One clear cover closes the dome lamp and both reading lamps of a car's roof console, and a garage must be able to lever it off to change bulbs. It lies in a well about 174 mm wide, sloping 16° down toward the cabin at its rear edge. That edge is an arc of 1530 mm radius; the front edge, 52 mm ahead of it at the middle, is one of 650 mm with 13 mm corners. Both bow forward. From the rear edge's centre, 10 mm wide windows in both side walls lie 6 and 29 mm forward, with their catching edges 12 mm behind the cover's face. The windows are 4 mm high. The cover rests on the reflector's flange, 4 mm behind its face. The reading beams, about 35 mm across, pass 58 mm either side and 24 mm forward. The dome's light fills the middle 70 mm. LED bulbs of 1.5 W for the dome and 1 W for each reading lamp burn behind it, in holders that also take filament bulbs of 10 W and 5 W. We need 200,000 a year.

Heat, clarity and snap hooks together lead to clear PC, moulded in a polished tool and gated on the hidden front edge. The plate is 2 mm thick and 173 mm wide, with a 2 mm deeper rib just inside its edge for stiffness, which rests on the reflector's flange.

Four hooks, 8 mm wide at the root, reach into the windows. They overlap the wall by 0.76 to 0.88 mm, and their 45° backs let a trim blade lever the cover off. Bending an arm by that much over 11 mm strains it by about 1.5 %, which PC bears repeatedly.

The arms' tops slope 16° with the plate, 1 mm under its face. Level tops would break through the visible face by 0.15 mm at each arm's front end and stop 0.07 mm short of the plate at its rear end.

Over each reading lamp a shallow convex lens, 1 mm high inside a bead, gathers the beam. Across the middle, 35 flutes at 2 mm pitch are cut 0.3 mm into the back; they spread the dome light and hide the bulb.

The LED bulbs take only 3.5 W together. If a garage fits filament bulbs in their place, 20 W in all, and they burn for long, the plate may pass the 120 °C that PC bears for good. This needs a heat test.

CAD program (CadQuery, mm):

```python
"""Lens. +y points to the car's rear and +z down into the cabin; the rear edge's centre is at y = -33, z = -0.6."""

import cadquery as cq
from math import cos, radians, sin, sqrt, tan

WALL, DRAFT, SHUT_OFF = 2, 1, 3
SIDES = (-1, 1)
WELL_HALF = 87.5
FRONT_BOW = 650
LAMP_WELL = (-85, 89)
HOOK_W, HOOK_L, BARB = 8, 12, 1.2
BOW_Y, BOW_R = -33, 1530  # arc of the lens's rear edge
LENS = cq.Plane(origin=(0, -31, 0), xDir=(1, 0, 0), normal=(0, -sin(radians(16)), cos(radians(16))))
LENS_GAP = 0.9
LENS_RIM = 4
OPTIC_X, OPTIC_Y, OPTIC_R = 58, -27.5, 19  # on the lens
DIFFUSER = (70, 39)
DIFFUSER_Y = -26.5
FLUTE = 2
LENS_HOOKS = [(y, LENS.origin.z - (y - LENS.origin.y) * LENS.zDir.y / LENS.zDir.z - HOOK_L) for y in (-39, -62)]


def hooks(body, half, places):
    """Snap arms at both side edges of a panel, with outward barbs whose 45 degree backs let a trim blade lever the panel off."""
    top = HOOK_L + 0.5  # high enough to be trimmed along the whole slope
    under_face = cq.Workplane(LENS).workplane(offset=-41).rect(400, 400).extrude(40)  # the arms end 1 mm under the sloping face
    envelope = (
        cq.Workplane(cq.Plane(origin=(0, 0, top), xDir=(1, 0, 0), normal=(0, 0, -1)))
        .rect(6, HOOK_W)
        .extrude(top + 4, taper=SHUT_OFF)
    )
    arm = (
        cq.Workplane("XZ")
        .polyline([(-1.4, top), (-1, -3.7), (-0.1, -3.7), (BARB, -1.3), (BARB, 0.3 - BARB), (0.1, 0.2), (0, top)])
        .close()
        .extrude(HOOK_W, both=True)
        .intersect(envelope)
    )
    for s in SIDES:
        for y, z in places:
            place = cq.Location((s * half, y, z), (0, 0, 90 - s * 90))
            body = body.union(cq.Workplane(obj=arm.val().moved(place)).intersect(under_face))
    return body


def lamp_block(inset):
    """A block of the lamp well's outline, with round front corners and a bowed front edge."""
    half, front, rear = WELL_HALF - inset, LAMP_WELL[0] + inset, LAMP_WELL[1] - inset
    radius = FRONT_BOW - inset
    corner_y = front + radius - sqrt(radius**2 - half**2)
    return (
        cq.Workplane("XY", origin=(0, 0, -40))
        .moveTo(-half, rear)
        .lineTo(-half, corner_y)
        .threePointArc((0, front), (half, corner_y))
        .lineTo(half, rear)
        .close()
        .extrude(50)
        .edges("|Z")
        .edges("<Y")
        .fillet(13 - inset)
    )


def bow(inset, draft=DRAFT):
    """All that lies behind the lens's rear edge."""
    r0, r1 = [BOW_R - inset - z * tan(radians(draft)) for z in (-40, 20)]
    return cq.Workplane(obj=cq.Solid.makeCone(r0, r1, 60, pnt=cq.Vector(0, BOW_Y + BOW_R, -40)))


def slab(inset, top, bottom):
    """A layer of the lens's outline, between two depths under its face."""
    layer = cq.Workplane(LENS).workplane(offset=-bottom).rect(400, 400).extrude(bottom - top)
    return lamp_block(inset).intersect(layer).cut(bow(LENS_GAP - 0.3 - inset))


lens = slab(LENS_GAP, 0, WALL)
lens = lens.union(slab(LENS_GAP + 2, WALL, LENS_RIM).cut(slab(LENS_GAP + 3.4, 0, LENS_RIM + 1)))
lens = hooks(lens, WELL_HALF - LENS_GAP, LENS_HOOKS)

# a convex lens inside a bead
dome_r = ((OPTIC_R - 0.5) ** 2 + 0.9**2) / (2 * 0.9)  # level at the middle
optic = (
    cq.Workplane("XZ")
    .moveTo(0, 1)
    .radiusArc((OPTIC_R - 0.5, 0.1), dome_r)
    .sagittaArc((OPTIC_R + 2.5, -0.1), 0.8)
    .lineTo(0, -0.1)
    .close()
    .revolve(360, (0, 0, 0), (0, 1, 0))
)
for s in SIDES:
    place = cq.Location(LENS) * cq.Location((s * OPTIC_X, OPTIC_Y, 0))
    lens = lens.union(cq.Workplane(obj=optic.val().moved(place)))

# flutes spread the dome light
flutes = (
    cq.Workplane(cq.Plane(origin=LENS.toWorldCoords((0, DIFFUSER_Y, -WALL - 1.4)), xDir=(1, 0, 0), normal=LENS.yDir))
    .rarray(FLUTE, 1, DIFFUSER[0] // FLUTE, 1)
    .cylinder(DIFFUSER[1], 1.7, combine=False)
)
lens = lens.cut(flutes)

result = lens
```
